- Carries the wet cloth under a robot vacuum's rear; users pull it off rearward. 500,000 a year.
- Datum: floor under the robot's centre, x forward, in mm.
- Room: chassis underside at 16.5, out to the chassis's edge at radius 170.8; beyond that edge, housing from 18.5 up and water tank from 18.8 up; bottom cover's rear edge at x -51, robot's side at radius 175.
- Four studs at (-80, ±92) and (-135, ±62): 4.7 mm necks, 7.5 mm flanges with upper face at 9.8, heads down to 8.
- Leaf springs press down at (-105, ±40), height 8.1. With the plate's weight, the cloth gets about 3 N.
- Two keys at x -90.5, one each side, 21.5 wide, slide in by 2.5 against 5 mm coil springs, 10 long. A 2.2 mm screw at y ±133 guides each.
- Water drips from a 3.6 mm nozzle at (-115, 81.5), height 13.5.
- Cloth: 2 thick, on two 23 × 63 × 0.8 hook tapes.

The plate must hang loosely, press evenly and still come off in one pull. It is a shallow tray in clear PC, with a 2.4 mm floor 2 mm above the ground and 2.1 mm walls.

Over each stud stands a hood with a 5 mm slot that opens forward, so the plate slides off to the rear. The hood's roof lies 0.8 mm above the stud's flange. By that much the plate can sink to follow the floor. Under the hoods the floor is open: the lower mould half reaches up through it, and no slides are needed.

Two short ribs meet the leaf springs, so their force lands at known points. Ribs guide each key, a boss takes its screw, and a cradle backs its spring.

The drip lands in a funnel 8 mm wide at the top, which forgives 2 mm of misplacement round the nozzle. Beds 0.8 mm deep sink the hook tapes flush, so the cloth lies flat.

The part in build123d (millimetres):

```python
"""Mop plate."""

from functools import cache
from math import cos, radians, sin, tan
from build123d import *

WALL = 2.0
DRAFT = 0.6
SMALL_BOSS = 4.6
SMALL_PILOT = 1.9
SHUT_OFF = 3.0  # the lean of faces on which the halves of a mould meet
ROOT_R = 0.8
SMALL_ROOT_R = 0.6
MOP_R, MOP_Z, MOP_TOP, MOP_FRONT_X, MOP_TOE_X, MOP_NOTCH_X, MOP_NOTCH_Y = 173.8, 2.0, 18.2, -52.0, -70.0, -150.0, 24.0
KEY_X = -90.5
KEY_L = 21.5
KEY_Z = 5.5
FLOOR_Z = 16.5
CHASSIS_REAR_R = 170.8
LEAF_T = 0.4
LEAF_R = 4.0
DRIP = (-115.0, 81.5)
MOP_STUDS, STUD_Z = [(x, side * y) for x, y in ((-80, 92), (-135, 62)) for side in (1, -1)], 9.8
MOP_FLOAT = 0.8
MOP_LEAF_SCREW = (-142.0, 40.0)
MOP_LEAF_Z = 11.0
MOP_LEAF_L = 32.0
MOP_LEAF_TILT = 4.5
KEY_SCREW_Y, KEY_END_Y, KEY_AXIS_Z, KEY_SPRING_L = 133.0, 119.0, 9.5, 10.0


def polar(r, angle, centre=(0, 0)):
    return (centre[0] + r * cos(radians(angle)), centre[1] + r * sin(radians(angle)))


def outline(*points):
    """A closed sketch. A point (x, y, radius) is a rounded corner; a point in a list, [x, y], is the middle of an arc."""
    path = []
    for before, p, after in zip(points[-1:] + points, points, points[1:] + points[:1]):
        if len(p) == 3 and p[2]:
            corner = Vector(p[:2])
            u, v = ((Vector(q[:2]) - corner).normalized() for q in (before, after))
            half = radians(u.get_angle(v)) / 2
            path += [(corner + u * (p[2] / tan(half)), False), (corner + (u + v).normalized() * (p[2] / sin(half) - p[2]), True), (corner + v * (p[2] / tan(half)), False)]
        else:
            path.append((Vector(*p[:2]), isinstance(p, list)))
    edges, count = [], len(path)
    for k, (p, middle) in enumerate(path):
        (q, arc), (r, _) = path[(k + 1) % count], path[(k + 2) % count]
        if not middle and (q - p).length > 1e-6:
            edges.append(Edge.make_three_point_arc(p, q, r) if arc else Edge.make_line(p, q))
    face = Face(Wire(edges))
    return Sketch([face if face.normal_at().Z > 0 else -face])


def rect(x0, x1, y0, y1, r=0):
    return outline((x0, y0, r), (x1, y0, r), (x1, y1, r), (x0, y1, r))


def centred(w, h, r=0, at=(0, 0)):
    return rect(at[0] - w / 2, at[0] + w / 2, at[1] - h / 2, at[1] + h / 2, r)


def discs(d, *spots):
    return Sketch([Face(Wire.make_circle(d / 2, Plane((*p, 0)))) for p in spots or [(0, 0)]])


def several(sketches):
    return Sketch([face for sketch in sketches for face in sketch.faces()])


def both_sides(sketch):
    """The sketch and its mirror image on the right."""
    return several([sketch, *(-face if face.normal_at().Z < 0 else face for face in sketch.mirror(Plane.XZ).faces())])


def drafted(rim, narrow):
    """An outline of lines and arcs, and the same outline moved inward."""
    edges = rim.order_edges()
    marks = [edge @ t for edge in edges for t in (0, 0.25, 0.5, 0.75)]
    turn = 1 if sum(a.cross(b).Z for a, b in zip(marks, marks[1:] + marks[:1])) > 0 else -1
    inward = lambda edge, t: Vector(0, 0, turn).cross(edge % t)
    normals = [(inward(a, 1), inward(b, 0)) for a, b in zip(edges[-1:] + edges[:-1], edges)]
    wires = []
    for d in (0, narrow):
        corners = [edge @ 0 + (u + v) * (d / (1 + u.dot(v))) for edge, (u, v) in zip(edges, normals)]
        wires.append(Wire([Edge.make_line(a, b) if edge.geom_type == GeomType.LINE else Edge.make_three_point_arc(a, edge @ 0.5 + inward(edge, 0.5) * d, b)
                           for edge, a, b in zip(edges, corners, corners[1:] + corners[:1])]))
    return wires


def prism(sketch, z0, z1, draft=DRAFT):
    """The sketch extruded from height z0 to z1, narrowing by the draft on its way."""
    solids = []
    for face in sketch.faces():
        rim, narrow = face.outer_wire(), abs(z1 - z0) * tan(radians(draft))
        if not draft:
            solids.append(Solid.extrude(Pos(0, 0, z0) * face, (0, 0, z1 - z0)))
        elif len(rim.edges()) == 1:
            circle = rim.edge()
            solids.append(Solid.make_cone(circle.radius, circle.radius - narrow, abs(z1 - z0), Plane(circle.arc_center + (0, 0, z0), (1, 0, 0), (0, 0, z1 - z0))))
        else:
            solids.append(Solid.make_loft([Pos(0, 0, z) * wire for z, wire in zip((z0, z1), drafted(rim, narrow))], ruled=True))
    return Part(solids)


def pad(sketch, z0, z1, draft=DRAFT):
    add(prism(sketch, z0, z1, draft))


def pocket(sketch, z0, z1, draft=DRAFT):
    add(prism(sketch, z0, z1, draft), mode=Mode.SUBTRACT)


def across(sketch, y0, y1):
    """A side view (x, z) extruded from y0 to y1."""
    return Part([Solid.extrude(Plane.XZ.offset(-y0) * face, (0, y1 - y0, 0)) for face in sketch.faces()])


def inside_corners():
    """The sharp hollow edges of the piece that is being built."""
    beside, found = {}, ShapeList()
    for face in faces():
        for edge in face.edges():
            if edge in beside and edge.length > 1e-3:
                a, b = (side.normal_at(edge @ 0.5) for side in (face, beside[edge]))
                if a.get_angle(b) > 30 and a.cross(b).dot(edge % 0.5) < 0:
                    found.append(edge)
            beside[edge] = face
    return found


def roots(*heights):
    """The inside corners that lie level at these heights."""
    return ShapeList(edge for edge in inside_corners() if any(abs((edge @ 0.25).Z - z) + abs((edge @ 0.75).Z - z) < 0.01 for z in heights))


def corners_in(room):
    return ShapeList(edge for edge in inside_corners() if room.solid().is_inside(edge @ 0.5))


def mop_outline(inset):
    return (discs(2 * (MOP_R - inset)) & rect(-200, MOP_FRONT_X + 20, -200, 200)) - rect(-200, MOP_NOTCH_X + inset, -MOP_NOTCH_Y - inset, MOP_NOTCH_Y + inset, 12 + inset)


def mop_front():
    """What is cut from the front of the mop plate, whose sides end on a slant."""
    return across(outline((MOP_TOE_X, -5), (0, -5), (0, 25), (MOP_FRONT_X + 1, 25), (MOP_FRONT_X, MOP_TOP), (MOP_FRONT_X - 5, MOP_Z + 4.5, 3), (MOP_TOE_X + 1, MOP_Z + 2.5), (MOP_TOE_X, MOP_Z)), -200, 200)


def stud_pockets():
    return prism(several(rect(x - 5, x + 7.7, y - 5, y + 5) for x, y in MOP_STUDS), MOP_Z - 1, STUD_Z + MOP_FLOAT, SHUT_OFF)


def mop_tapes():
    return both_sides(rect(-112, -88, 8, 72, 2))


def mop_leaf_bends():
    """Centres (x, z) of the mop spring's knee and toe."""
    knee = (MOP_LEAF_SCREW[0] + 4, MOP_LEAF_Z - LEAF_T - LEAF_R)
    return knee, polar(MOP_LEAF_L, -MOP_LEAF_TILT, polar(2 * LEAF_R + LEAF_T, 90 - MOP_LEAF_TILT, knee))


@cache
def make_mop_plate():
    floor, waist, toe = MOP_Z + 2.4, MOP_Z + 2.5, mop_leaf_bends()[1]
    with BuildPart() as plate:
        pad(mop_outline(0), waist, MOP_TOP)
        pad(mop_outline(0), waist, MOP_Z, 25)
        pocket(mop_outline(2.1), MOP_TOP, floor)
        fillet(corners_in(prism(mop_outline(1), floor - 1, MOP_TOP)), ROOT_R)
        add(mop_front(), mode=Mode.SUBTRACT)
        pocket(centred(400, 2 * MOP_NOTCH_Y + 8) & discs(2 * CHASSIS_REAR_R + 1), MOP_TOP, FLOOR_Z - 0.5, 0)
        pocket(rect(KEY_X - KEY_L / 2 - 0.5, KEY_X + KEY_L / 2 + 0.5, -200, 200), MOP_TOP + 0.1, KEY_Z - 0.3)
        # Inside: ribs for the mop springs, front rib, hoods for the studs, key guides, spring cradles, drip funnel, beds for the hook tape
        pad(both_sides(centred(14, 1.6, 0, (toe[0], MOP_LEAF_SCREW[1]))), floor, toe[1] - LEAF_R - LEAF_T)
        pad(rect(MOP_TOE_X - 1.8, MOP_TOE_X - 0.4, -156.8, 156.8), floor, floor + 3, 0)
        pad(several(centred(13, 13, 0, p) for p in MOP_STUDS), floor, STUD_Z + MOP_FLOAT + WALL)
        add(stud_pockets(), mode=Mode.SUBTRACT)
        pocket(several(rect(x - 2.45, x + 9, y - 2.5, y + 2.5, 2.4) for x, y in MOP_STUDS), STUD_Z, STUD_Z + MOP_FLOAT + WALL, 0)
        pad(both_sides(several(rect(KEY_X + side * 7.4 - 0.7, KEY_X + side * 7.4 + 0.7, KEY_END_Y - 4, KEY_SCREW_Y + 3) for side in (1, -1))), floor, KEY_AXIS_Z + 1)
        pad(both_sides(several(centred(14, 1.4, 0, (KEY_X, y)) for y in (KEY_END_Y + 5, KEY_SCREW_Y))), floor, KEY_AXIS_Z - 1.1)
        pad(both_sides(discs(SMALL_BOSS, (KEY_X, KEY_SCREW_Y))), floor, KEY_AXIS_Z + 1.2)
        pocket(both_sides(discs(SMALL_PILOT, (KEY_X, KEY_SCREW_Y))), KEY_AXIS_Z + 1.2, floor - 0.8)
        cradle = KEY_END_Y - KEY_SPRING_L
        pad(both_sides(rect(KEY_X - 4.2, KEY_X + 4.2, cradle - 1.6, cradle + 4)), floor, KEY_AXIS_Z + 3)
        pocket(both_sides(rect(KEY_X - 2.65, KEY_X + 2.65, cradle - 0.03, cradle + 5)), KEY_AXIS_Z + 3, floor)
        pad(both_sides(rect(KEY_X - 0.7, KEY_X + 0.7, cradle - 1, cradle + 4)), floor, KEY_AXIS_Z - 2.6, 0)
        pad(discs(11, DRIP), floor, floor + 3, 0)
        pocket(discs(8, DRIP), floor + 3, MOP_Z)
        pocket(mop_tapes(), MOP_Z, MOP_Z + 0.8, 0)
        fillet(roots(floor), SMALL_ROOT_R)
    return plate.part


result = make_mop_plate()
```
